Needed: 60,000 a year of a gear for the middle of a toy's reduction train. It takes the drive from one nylon gear and passes it to another at the next level along the shaft.

Positions along the shaft (x) are from the gearbox's middle.
- Shaft: fixed steel, 2 mm. Thrust bosses, 4 mm across, face each other at x = -7.75 and -0.15.
- Driver: 10 teeth, module 0.5, shift +0.25, 10.55 mm away, from x = -7.6 to -4.
- Driven wheel: 33 teeth, module 0.5, shift -0.25, 10.80 mm away, from x = -3.6 to -1.
- Reduction from the driver: 3.2 to 1.
- On the driver's axis a rim of 6.9 mm radius stands between x = -4 and -1.7; stay clear of it.
- Speed 680 rpm; torque up to 5 mN m, in grease.

Both neighbours are nylon, so I choose acetal: unlike plastics wear less on each other. Wheel and pinion are moulded in one, so no joint has to carry the torque.

The ratio gives the wheel 32 teeth. The second centre distance leaves 10 for the pinion. The shifts mirror those of the mating gears, -0.25 on the wheel and +0.25 on the pinion, which thickens the small teeth at their roots. The pinion's tips reach 3.1 mm from the axis and so pass the neighbour's rim by 0.5 mm.

The wheel is 2.5 mm wide and lies wholly within the driver's length. The pinion is 4.2 mm long and covers the driven wheel. At 5 mN m its teeth carry 2 N.

The gear is 7.3 mm long between bosses 7.6 mm apart. The bore is 2.08 mm. One face of the wheel is sunk by 1 mm to a 1.5 mm web, where the gate can sit without touching a thrust face.

CAD program (CadQuery, mm):

```python
"""Second gear. Its shaft lies along z, which is the brief's x: z = 0 is the gearbox's middle."""

import math
import cadquery as cq

WALL = 1.5
LEAD_IN = 0.3  # chamfer of bores and shaft ends
MODULE = 0.5
SHIFT = 0.25
BACKLASH = 0.08
SMALL_TEETH = 10
SECOND_TEETH = 32
STAGE_ANGLES = (54, 124, 62)  # directions from axis to axis, in degrees: the second leads from the driven wheel to this gear, the third from this gear to its driver; the first is not used here
SHAFT_D = 2
GEAR_RUN = 0.08
GEAR_HUB_D = 4
GEAR_END = -7.6
SECOND_WHEEL = (-7, -4.5)
THIRD_WHEEL = (-3.6, -1)
sin, cos, tan = (lambda a, f=f: f(math.radians(a)) for f in (math.sin, math.cos, math.tan))


def level(z):
    return cq.Workplane("XY", origin=(0, 0, z))


def involute(plane, teeth, shift, turn=0.0):
    """The outline of a spur gear with 20 degree flanks; a tooth points along the angle `turn`."""
    pitch = MODULE * teeth / 2
    base, tip, root = pitch * cos(20), pitch + MODULE * (1 + shift), pitch - MODULE * (1.25 - shift)
    roll = lambda r: math.sqrt(max(r * r / base**2 - 1, 0)) - math.acos(min(base / r, 1))
    half = lambda r: math.degrees((MODULE * (math.pi / 2 + 2 * shift * tan(20)) - BACKLASH / 2) / (2 * pitch) + roll(pitch) - roll(r))
    low = max(base, root)
    middle = (low + tip) / 2

    def at(r, way, k):
        angle = turn + k * 360 / teeth + way * half(r)
        return r * cos(angle), r * sin(angle)

    outline = plane.moveTo(*at(root, -1, 0))
    for k in range(teeth):
        if low > root:
            outline = outline.lineTo(*at(low, -1, k))
        outline = (
            outline.threePointArc(at(middle, -1, k), at(tip, -1, k))
            .lineTo(*at(tip, 1, k))
            .threePointArc(at(middle, 1, k), at(low, 1, k))
        )
        if low > root:
            outline = outline.lineTo(*at(root, 1, k))
        if k < teeth - 1:
            outline = outline.lineTo(*at(root, -1, k + 1))
    return outline.close()


def wheel_turn(stage, teeth):
    return STAGE_ANGLES[stage] + 180 / teeth


teeth = SECOND_TEETH
stage = 1
wheel = SECOND_WHEEL
pinion = THIRD_WHEEL[1] + 0.7
hub = GEAR_END
bore = SHAFT_D + GEAR_RUN

large = involute(level(wheel[0]), teeth, -SHIFT, wheel_turn(stage + 1, teeth)).extrude(wheel[1] - wheel[0])
small = involute(level(wheel[1]), SMALL_TEETH, SHIFT, STAGE_ANGLES[stage] + 180).extrude(pinion - wheel[1])
recess = (
    level(wheel[0] - 1)
    .circle(MODULE * teeth / 2 - 2)
    .circle(GEAR_HUB_D / 2 + 0.5)
    .extrude(wheel[1] - WALL - (wheel[0] - 1))
)

gear = (
    large.union(small)
    .cut(recess)
    .union(level(hub).circle(GEAR_HUB_D / 2).extrude(wheel[0] + 0.5 - hub))
    .faces(">Z")
    .workplane(origin=(0, 0, pinion))
    .cskHole(bore, bore + 2 * LEAD_IN, 90)
)

result = gear
```
